Centre plate of a lift that carries a ball on three arms. Datum: axis, underside. 20 a year.

- It rests loosely on a 20 mm square block whose foot is 26 mm wide for 1.6 mm, then narrows at 45°. The block may sink 10 mm. An M4 x 22 cross screw, 13.7 up, goes in from azimuth 180°; its 7 x 4 mm head and 2 mm of tip stand out.
- Arms at 0/120/240°: tongues from radius 24, heights 4 to 15, 13 mm wide below, widening at 45° to 20. From radius 46.2 the arm also rises above 15.
- Guide rods at radius 37: 13 mm hexagon up to 4, then a 7 mm spigot up to 19.8, with an M5 thread in its end.
- A key must reach M5 screws below, radius 38, at 60/180/300°.
- M4 spring threads on top: (-1.5, 44.5), (-34, 24), (-2.5, -42.5). The first and last springs, 6 mm thick, descend from 11 above it, the first from its thread and the last from (-3, -37), to (53, 28, -2) and (56, -28, -7). With the lift at the bottom, these lower ends stand 10 higher.
- Load: 13.2 N, at worst on one arm, at radius 111.

The arms have to sit stiffly, so each gets a dovetail slot closed above by a 5 mm roof. Pulled up by its M5 screw, the guide rod's hexagon clamps the tongue against that roof. The spigot ends 0.2 mm below the top of the 20 mm plate, so the screw squeezes the plastic by no more than that and then seats on steel.

The plate is PETG, printed on its top face, which makes the clamping faces come out flat.

In the middle is a 20.4 mm square hole with a 45° seat underneath, which centres the plate on the foot. Grooves beside the hole let the cross screw's head and tip sink with the block. A keyway 11 mm deep, open towards 180°, lets the screw in or out with the plate in place. Its floor is printed as a 20 mm bridge, which sags towards the screw's head. In a keyway 10 mm deep the head would clear it by only 0.2 mm; at 11 mm there is 1.2 mm for the sag.

The plate is 100 mm across. Three scallops of 20 mm radius, centred at radius 45, open the way for the key. At 300° the last spring still runs across it, less than 1 mm from the screw's axis, and has to be unhooked first. They leave pointed horns, and two of these are cut back underneath, where the springs pass, with 2 mm left at the top.

The model, in CadQuery:

```python
"""Spider plate. It lies on the central block's foot, and nothing but the springs and its weight holds it down."""

import math
import cadquery as cq

FIT = 0.2  # play a side where printed pieces plug together
EDGE = 0.5
CLEAR = {3: 3.4, 4: 4.5, 5: 5.5}  # ISO 273 clearance holes
CAP_HEAD = {3: (5.5, 2.5), 4: (7, 3), 5: (8.5, 4)}  # ISO 4762: head, key
INSERT_L = {3: 4, 4: 6, 5: 7}  # heat-set inserts, in holes of the thread + 1
DRIVE_AZIMUTHS = (60, 180, 300)
ARM_AZIMUTHS = (0, 120, 240)
SPIDER_D = 100
SPIDER_H = 20
SCALLOP_R, SCALLOP_AT = 20, 45
HORN_LAND, HORN_RAKE = 2, 9  # two horns are raked back underneath, where springs pass
KEYWAY_END, KEYWAY_DEEP = 17.5, 11  # the floor is printed as a bridge, and has 1.2 to sag towards the cross screw's head
ARM_SCREW_R, ARM_NOTCH_R = 37, 46
BLOCK_W = 20
BLOCK_FOOT, BLOCK_LAND = 3, 1.6  # flared foot that carries the spider
CROSS_SCREW_L = 22
ARM_W = 20
TONGUE_R = 24
TONGUE_BOTTOM = 4
TONGUE_TOP = 15
GUIDE_AF = 13
GUIDE_SPIGOT_D = 7
SPRING_SCREWS = [(-1.5, 44.5), (-34, 24), (-2.5, -42.5)]  # upper screws


def block_foot(grow):
    width = BLOCK_W + 2 * (BLOCK_FOOT + grow)
    return (
        cq.Workplane("XY")
        .rect(width, width)
        .extrude(BLOCK_LAND - grow)
        .faces(">Z")
        .workplane()
        .rect(width, width)
        .extrude(BLOCK_FOOT, taper=45)
    )


def dovetail(play):
    """The section of a tongue and, under it, of a guide rod's collar, across an arm."""
    side = [
        (GUIDE_AF / 2 + play, 0),
        (GUIDE_AF / 2 + play, TONGUE_BOTTOM),
        (ARM_W / 2 + play, TONGUE_BOTTOM + (ARM_W - GUIDE_AF) / 2),
        (ARM_W / 2 + play, TONGUE_TOP),
    ]
    return side + [(-y, z) for y, z in reversed(side)]


way = BLOCK_W + 2 * FIT
horn = math.degrees(math.acos((SCALLOP_AT ** 2 + (SPIDER_D / 2) ** 2 - SCALLOP_R ** 2) / (SCALLOP_AT * SPIDER_D)))  # from a scallop's middle
tip_azimuth = math.radians(DRIVE_AZIMUTHS[0] - horn)
tip_x, tip_y = SPIDER_D / 2 * math.cos(tip_azimuth), SPIDER_D / 2 * math.sin(tip_azimuth)

spider = (
    cq.Workplane("XY")
    .circle(SPIDER_D / 2)
    .extrude(SPIDER_H)
    .polarArray(SCALLOP_AT, DRIVE_AZIMUTHS[0], 360, 3)  # let a key reach the carrier's screws
    .circle(SCALLOP_R)
    .cutBlind(SPIDER_H)
    .cut(cq.Workplane("XY").rect(way, way).extrude(SPIDER_H))
)

# Grooves that let the cross screw's head and tip sink with the block
for side, out, d in ((-1, 4, CAP_HEAD[4][0]), (1, CROSS_SCREW_L - BLOCK_W, 4)):
    groove = cq.Workplane("XY").center(side * way / 2, 0).rect(2 * (out + FIT), d + 4 * FIT).extrude(SPIDER_H)
    spider = spider.cut(groove)

spider = spider.cut(block_foot(FIT))

# the way in for the cross screw
keyway = (
    cq.Workplane("XY")
    .box(SPIDER_D, way, KEYWAY_DEEP, centered=(False, True, False))
    .translate((KEYWAY_END - SPIDER_D, 0, SPIDER_H - KEYWAY_DEEP))
)
spider = spider.cut(keyway)

tongue = cq.Workplane("YZ", origin=(TONGUE_R - FIT, 0, 0)).polyline(dovetail(FIT)).close().extrude(SPIDER_D / 2)
notch = (
    cq.Workplane("XY")
    .box(SPIDER_D / 2, ARM_W + 2 * FIT, SPIDER_H, centered=(False, True, False))
    .translate((ARM_NOTCH_R, 0, TONGUE_TOP))
)
for azimuth in ARM_AZIMUTHS:
    spider = spider.cut(tongue.rotate((0, 0, 0), (0, 0, 1), azimuth))
    spider = spider.cut(notch.rotate((0, 0, 0), (0, 0, 1), azimuth))

spider = (
    spider.copyWorkplane(cq.Workplane("XY", origin=(0, 0, SPIDER_H)))
    .pushPoints(SPRING_SCREWS)
    .cboreHole(CLEAR[4], 5, INSERT_L[4], INSERT_L[4] + 3)
    .polarArray(ARM_SCREW_R, ARM_AZIMUTHS[0], 360, 3)
    .hole(GUIDE_SPIGOT_D + FIT)
)

knee = SPIDER_H - HORN_LAND - HORN_RAKE
rake = (
    cq.Workplane("XZ")
    .polyline([(0, 0), (HORN_RAKE + EDGE, 0), (HORN_RAKE + EDGE, knee), (EDGE, knee + HORN_RAKE), (0, knee + HORN_RAKE)])
    .close()
    .revolve(360, (0, 0, 0), (0, 1, 0))
)
for y in (tip_y, -tip_y):
    spider = spider.cut(rake.translate((tip_x, y, 0)))

result = spider
```
